Water must not get past the flat lid of a drone's flight-computer tray.

Positions are from the tray's centreline and front end.
- The rim is 88 mm wide and 191 mm long, with walls about 2.5 mm thick. The lid covers 88 x 193 mm, with 7 mm corners.
- Across the middle 68 mm of the back wall, the rim is the top of a rubber cable comb, 8 mm thick and flush with the metal.
- Three pillars rise from the tray through the joint, each 14.1 mm across there: one on the centreline 36 mm from the front, two at ±27 mm, 166 mm from the front. The lid seats on them and leaves a 2 mm gap at the rim.
- The screws come up inside the pillars, so water must not pass round these either.
- The seal stays on the lid when it is lifted for service.
- Daily hosing, sun-warmed air, farm chemicals.
- Quantity: 4,000 a year.

The lid's seats fix the gap, so the screws can't crush the seal. A 3 mm sheet in a 2 mm gap is squeezed by a third, enough to follow a cast rim with little force on a thin lid. Closed-cell EPDM foam does this without soaking up water; solid rubber would push back much harder.

I cut it as a whole sheet the size of the lid, not as a frame. A frame a few millimetres wide would stretch and wander while being stuck down, and would need separate rings for the pillars. The sheet lies flat on the lid and covers the rim even when it is placed a little off.

The three holes are 12.4 mm on 14.1 mm pillars, so the foam grips them. One steel-rule die cuts outline and holes in a stroke.

CAD program (CadQuery, mm):

```python
"""Tray gasket. x = 0 is the tray's centreline, y = -428 its front end, and +y runs to the back; the top face goes on the lid."""

import cadquery as cq

NODE_Y = 222
BEAM_W = 30
FOAM_SHEET = 3
NOSE_BACK, NOSE_FRONT, TRAY_W = -NODE_Y - BEAM_W / 2, -428, 88
TOWERS = [(-27, -262), (27, -262), (0, -392)]

LID_PLAN = (-TRAY_W / 2, TRAY_W / 2, NOSE_FRONT, NOSE_BACK + 2, 7)
TOWER_SEAL = 12.4

x0, x1, y0, y1, r = LID_PLAN

gasket = (
    cq.Workplane("XY")
    .moveTo(x0, y0)
    .rect(x1 - x0, y1 - y0, centered=False)
    .extrude(FOAM_SHEET)
    .edges("|Z")
    .fillet(r)
    .faces(">Z")
    .workplane(origin=(0, 0, 0))
    .pushPoints(TOWERS)
    .hole(TOWER_SEAL)
)

result = gasket
```
